Each end of a mine-clearing head slides over the ground on a skid. This is the skid's upright member, between its sole and the head. Make 20 a year.

Datum: the front bolt's axis; (rearward, up), mm.

- Three M20 bolts at (0, 0), (812, -350), (1110, -453) pass through sleeves of 45 outside diameter, which are welded into this part.
- The sole is a bent strip, 10 thick, with inside bends of 50. Its outer face runs through (35, 160), (-51, 14), (19, -306), (297, -441), (827, -582), (1247, -650).
- The head's case lies above and behind: its edge runs from (42, 123) down to (42, -86), on to (1197, -364) and to (1242, -572). The skid must slide in from the front and below.
- Load: up to 100 kN from the ground on one skid, plus blast.
- Mud and stones.

The load runs in one upright plane from sole to bolts, so a single plate in that plane carries it. It is S355, 20 thick, laser-cut, and tough enough to bend in a blast and not crack.

The lower edge follows the sole's inner face, with the same bends of 50, so the strip lies on it and is welded all along. The upper edge keeps about 17 from the case, and the front 5, so the skid slides in past paint and mud.

Three holes of 45.4 take the sleeves with 0.4 of play for welding. If a single sleeve took all 100 kN, it would bear with 100,000 / (45 x 20) = 111 MPa.

The narrowest place is at the front bolt, where about 14 of steel is left on either side. When only the skid's nose bears on the ground, this bolt takes nearly all the load: 100 kN / (2 x 14 x 20) = 179 MPa, about half of what S355 yields at.

The inside corner below and behind that bolt, at (37, -103), has a radius of 20. If it were sharp, a blast would start a crack there that could cut the front bolt off. The case is still 5 away.

Five holes of 88 along the middle take out almost 5 kg.

CAD program (build123d, mm):

```python
"""Skid web. x points to the rear and y up; the front bolt's axis lies at (-1487, 472)."""

import math
from build123d import *

ARMOUR = 10  # the sole's thickness
HEAVY_T = 20  # this plate's thickness
WELD_PLAY = 0.4  # on the diameter, where a round piece is welded into a hole
SKID_BOLTS = [(-1487, 472), (-675, 122), (-377, 19)]
SHOE = [(-1452, 632), (-1538, 486), (-1468, 166), (-1190, 31), (-660, -110), (-240, -178)]
SHOE_BEND = 50
SKID_HOLE, SKID_HOLES = 88, [(-1285 + 190 * k, 203 - 58 * k) for k in range(5)]
SLEEVE_D = 45


def polar(r, degrees, centre=(0, 0)):
    return centre[0] + r * math.cos(math.radians(degrees)), centre[1] + r * math.sin(math.radians(degrees))


def outline(corners, mode=Mode.ADD):
    """A polygon in the open sketch; a third number rounds that corner."""
    face = Face(Wire.make_polygon([c[:2] for c in corners]))
    for x, y, radius in (c for c in corners if len(c) > 2):
        face = face.fillet_2d(radius, [face.vertices().sort_by_distance((x, y))[0]])
    add(face, mode=mode)


def holes(places, diameter):
    with Locations(*places):
        Circle(diameter / 2, mode=Mode.SUBTRACT)


def beside(points, distance):
    """The polyline that runs so far to the right."""
    ways = [(Vector(b) - Vector(a)).normalized() for a, b in zip(points, points[1:])]
    normals = [Vector(w.Y, -w.X) for w in ways[:1] + ways + ways[-1:]]
    return [tuple(Vector(p) + (m + n) * (distance / (1 + m.dot(n))))[:2] for p, m, n in zip(points, normals, normals[1:])]


def heading(a, b):
    return math.degrees(math.atan2(b[1] - a[1], b[0] - a[0]))


sole = beside(SHOE[::-1], ARMOUR)[::-1]
with BuildPart() as plate:
    with BuildSketch():
        outline([polar(25, heading(*sole[:2]), sole[0]), *[(*corner, SHOE_BEND) for corner in sole[1:-1]], sole[-1], (-275, -95), (-312, 95), (-1450, 369, 20), (-1450, 590)])  # the 20 keeps a blast from starting a crack below the front bolt
        holes(SKID_HOLES, SKID_HOLE)
        holes(SKID_BOLTS, SLEEVE_D + WELD_PLAY)
    extrude(amount=HEAVY_T)

result = plate.part
```
